Each side of a pulley housing needs a cover that carries one of the pulley's two ball bearings, 47 mm outside and 12 mm wide. Measured from the housing's side face and the pulley's axis, the housing has a 56 mm bore, and M6 threads that start 3 mm deep at ±31 and ±23 mm; the bearing's inner face lies 14 mm inside, the 25 mm hub ends 2 mm inside, and the pulley may float 0.6 mm in all between both covers. The bearing brings 2,100 N across the axis, the housing's top edge is 31.5 mm above the axis, the place is indoors with light dust, and 800 covers are wanted yearly.

The bearing has to sit true to the housing's bore. Spigot and bearing seat are therefore machined in one set-up, in a cover milled from 6061 and anodised.

The spigot is 55.97 mm across and 14 mm long, so the bearing lies inside the housing's wall and its load goes straight into the bore, not through the screws. The seat is 12.3 mm deep for a 12 mm bearing; with 0.3 mm on each side, the pulley floats the 0.6 mm allowed. Behind it a 42 mm relief, 1.5 mm deeper, keeps the inner ring and the hub from rubbing.

The plate is 92 x 60 x 10 mm and closed outside against dust. The screw heads are sunk 6.5 mm, which leaves 3.5 mm under them. With the 3 mm before the threads begin, 6.5 mm of screw can stretch, which helps it to stay tight.

The part in OpenSCAD (millimetres):

```openscad
// Bearing cover.

$fn = 96;

CLEAR = 6.6;  // M6
CBORE = 11;   // M6
FIT = 0.03;   // play of a spigot or shaft
BEARING_D = 47;
BEARING_W = 12;
BORE_D = 56;
SPIGOT_L = 14;
RELIEF_D = 42;
RELIEF = 1.5;
SEAT_L = BEARING_W + 0.3;
COVER_L = 92;
COVER_H = 60;
COVER_T = 10;
COVER_SINK = 6.5;
COVER_HOLES = [for (x = [-31, 31], y = [-23, 23]) [x, y]];

thickness = COVER_T;
seat = SEAT_L;
eps = 0.01;

module spigot() {
    translate([0, 0, -SPIGOT_L])
        cylinder(d = BORE_D - FIT, h = SPIGOT_L + eps);
}

module cbore_hole() {
    translate([0, 0, -eps])
        cylinder(d = CLEAR, h = thickness + 2 * eps);
    translate([0, 0, thickness - COVER_SINK])
        cylinder(d = CBORE, h = COVER_SINK + eps);
}

module cover() {
    difference() {
        union() {
            translate([-COVER_L / 2, -COVER_H / 2, 0])
                cube([COVER_L, COVER_H, thickness]);
            spigot();
        }
        translate([0, 0, -SPIGOT_L - eps]) {
            cylinder(d = BEARING_D, h = seat + eps);
            cylinder(d = RELIEF_D, h = seat + RELIEF + eps);
        }
        for (p = COVER_HOLES)
            translate(p) cbore_hole();
    }
}

cover();
```
